- Job: carry one idler gear in the wheel drive of a pipe robot's tractor.
- Datum: the gear side of the body's web, positive toward the side plate.
- Web: 6 mm thick, from −6 to 0, with a through hole of 11.98 mm.
- Gear: a bronze bush 15 mm long, 12.00 mm bore once pressed in. The teeth fill the 12 mm nearest the web. The motor's and axles' gears have their teeth from 3 to 15.
- Side plate: inner face at 18, with a blind hole of 12.05 mm, 4.2 mm deep.
- Load: at 19 N m peak on a 36 mm pitch radius, two meshes push the same way, 2 × 528 = 1,060 N. About 25 rpm.
- Grease inside a sealed room; grit may get in.
- 80 a year.

The gear has to be carried firmly and kept in line with its neighbours. I make a stepped pin 28 mm long. Its 12.00 mm seat presses into the web with 0.02 mm interference, up to an 18 mm collar. The collar is 2.5 mm thick: it is the gear's thrust face, puts the teeth within 0.5 mm of the mating ones, and leaves 0.5 mm end play at the side plate.

The journal is 11.95 mm, so the bush has 0.05 mm of play. It reaches 4 mm into the side plate, which only backs it up, as that hole has 0.1 mm of play. The web carries the load: 1,060 N at 8.5 mm makes 9.0 N m there, or 59 MPa in the 11.6 mm that a relief groove leaves.

Strength is no issue, but wear is. C45 turned from bar can be induction hardened on the journal, then ground there and on the seat. The collar stays out of the hardened zone.

A grinding wheel can't cut a sharp inner corner; what it would leave where seat and journal meet the collar could keep the collar off the web and the bush off the collar. So there is a relief groove 1 mm wide and 0.2 mm deep on each side of the collar. Between groove and end chamfer the seat grips over 4.5 mm, and the bush runs on 14 of its 15 mm.

The model, in CadQuery:

```python
"""Idler pin. Pressed into the web up to its collar, which is the idler's thrust face. The play comes off its ground journal.

z runs from the web's far side toward the side plate, so the brief's datum is at z = 6. Of TRACTOR_WEB only the thickness counts here.
"""

import cadquery as cq

LEAD_IN = 0.5
TRACTOR_WEB = (-18, -12)
IDLER_PIN = (12, 28)
IDLER_COLLAR = (18, 2.5)
IDLER_PLAY = 0.05
IDLER_RELIEF = (1, 0.2)  # width and depth of the grooves beside the collar, where the grinding wheel runs out

web = TRACTOR_WEB[1] - TRACTOR_WEB[0]
collar_end, journal_d = web + IDLER_COLLAR[1], IDLER_PIN[0] - IDLER_PLAY
relief_w, relief_depth = IDLER_RELIEF
press_r, collar_r, journal_r = IDLER_PIN[0] / 2, IDLER_COLLAR[0] / 2, journal_d / 2

pin = (
    cq.Workplane("XZ")
    .polyline([
        (0, 0),
        (press_r - LEAD_IN, 0),
        (press_r, LEAD_IN),
        (press_r, web - relief_w),
        (press_r - relief_depth, web - relief_w),
        (press_r - relief_depth, web),
        (collar_r - LEAD_IN, web),
        (collar_r, web + LEAD_IN),
        (collar_r, collar_end - LEAD_IN),
        (collar_r - LEAD_IN, collar_end),
        (journal_r - relief_depth, collar_end),
        (journal_r - relief_depth, collar_end + relief_w),
        (journal_r, collar_end + relief_w),
        (journal_r, IDLER_PIN[1] - LEAD_IN),
        (journal_r - LEAD_IN, IDLER_PIN[1]),
        (0, IDLER_PIN[1]),
    ])
    .close()
    .revolve(360, (0, 0, 0), (0, 1, 0))
)

result = pin
```
